On a crop sprayer the pumps and the tank outlet are joined by short pipe stubs that must part by hand for cleaning. This part pulls two stubs together.

Each joint has two fixed stubs, face to face on one axis, that cannot turn. Both carry an M32 x 2 outside thread, at least 11 mm long, one right-hand and one left-hand. A flat gasket, 2.5 mm thick when free, lies between their faces and should end at 2 mm.

The joint holds 2 bar of pesticide or liquid fertiliser. It is undone with wet gloves, often daily, and no tool may be needed. One stub can slide away by 19 mm at most, so the nut must let go within that.

The machine has three such joints; that makes 120,000 nuts a year.

Neither stub can turn, so the nut does: right-hand thread in one end, left-hand in the other. Each turn closes the joint by 4 mm and does not twist the gasket.

The nut is 20 mm long. With the 2 mm gasket in the middle, each stub engages 9 mm, or 4.5 turns. The stubs come free after 18 mm, inside the 19 allowed. Pressure is a small load: 2 bar on a 28 mm circle is about 120 N.

Outside it is 38 mm across with 16 ribs standing out to 42, for a wet glove.

Glass-filled polypropylene resists the chemicals. The body is moulded with plain tapered cores, parted at the middle, and both threads are then cut on a lathe. That is an extra operation, but it keeps two opposite-handed unscrewing cores out of the mould.

The model, in build123d:

```python
"""Coupling nut. M32 x 2, left-hand below and right-hand above: turned by hand, it draws two stubs onto a gasket without turning them."""

from build123d import *

ADD = Mode.ADD
CUT = Mode.SUBTRACT
HERE = Location()
BOTH = (1, -1)
PORT_D = 32


def outline(*corners):
    """A sketch through corners (x, y) or (x, y, radius)."""
    with BuildSketch() as sketch:
        area = sum(a[0] * b[1] - a[1] * b[0] for a, b in zip(corners, corners[1:] + corners[:1]))
        Polygon(*[c[:2] for c in corners[::1 if area > 0 else -1]], align=None)
        for x, y, radius in (c for c in corners if len(c) > 2 and c[2]):
            fillet(sketch.vertices().sort_by_distance((x, y, 0))[0], radius)
    return sketch.face()


def oblong(x0, x1, y0, y1, radius=0):
    return outline((x0, y0, radius), (x1, y0, radius), (x1, y1, radius), (x0, y1, radius))


def disc(d, x=0, y=0):
    with BuildSketch() as sketch, Locations((x, y)):
        Circle(d / 2)
    return sketch.face()


def lift(point, axis, level):
    """A sketch point at a level along an axis. Sketches read (y, z) along x, (x, z) along y and (x, y) along z."""
    a, b = point
    return Vector({"x": (level, a, b), "y": (a, level, b), "z": (a, b, level)}[axis])


def prism(sketch, start, stop, taper=0, axis="z"):
    """A sketch extruded from start to stop, narrowing by its draft as it goes."""
    plane = {"x": Plane.YZ.offset(start), "y": Plane.XZ.offset(-start), "z": Plane.XY.offset(start)}[axis]
    way = lift((0, 0), axis, stop - start)
    solid = Solid.extrude(plane.location * sketch, way)
    if taper:
        sides = [f for f in solid.faces() if abs(f.normal_at().dot(way.normalized())) < 0.01]
        solid = solid.draft(sides, Plane(plane.origin, z_dir=way), taper)
    return solid


def pad(sketch, start, stop, taper=0, axis="z", mode=ADD, at=(HERE,)):
    solid = prism(sketch, start, stop, taper, axis)
    add([place * solid for place in at], mode=mode)


def pad_both(sketch, half, taper, axis="z", mode=ADD, middle=0):
    """An extrusion to both sides of a parting plane, drafted away from it."""
    first, second = (prism(sketch, middle, middle + way * half, taper, axis) for way in BOTH)
    add(first + second, mode=mode)


def pegs(d, start, stop, spots=((0, 0),), taper=0, axis="z", mode=ADD):
    """Round bosses, or cored holes, of diameter d at their start."""
    pad(disc(d), start, stop, taper, axis, mode, [Pos(lift(s, axis, 0)) for s in spots])


def around(count, first=0):
    return [Rot(0, 0, first + 360 * k / count) for k in range(count)]


def nut_bore(d, pitch, mouth, floor, cast, run_out=1):
    """A bore along z, moulded at the thread's core size; its thread ends so many pitches short of the floor."""
    pegs(d - 1.1 * pitch, floor, mouth, taper=-0.7, mode=CUT)
    if not cast:
        pegs(d, floor + run_out * pitch * (1 if mouth > floor else -1), mouth, mode=CUT)


cast = False

with BuildPart() as nut:
    pad_both(disc(38), 10, 0.7)
    for way in BOTH:
        pad(oblong(18, 21, -1.4, 1.4), 0, way * 10, 0.7, at=around(16))
        nut_bore(PORT_D, 2, way * 10, 0, cast, 0.15)

result = nut.part
```
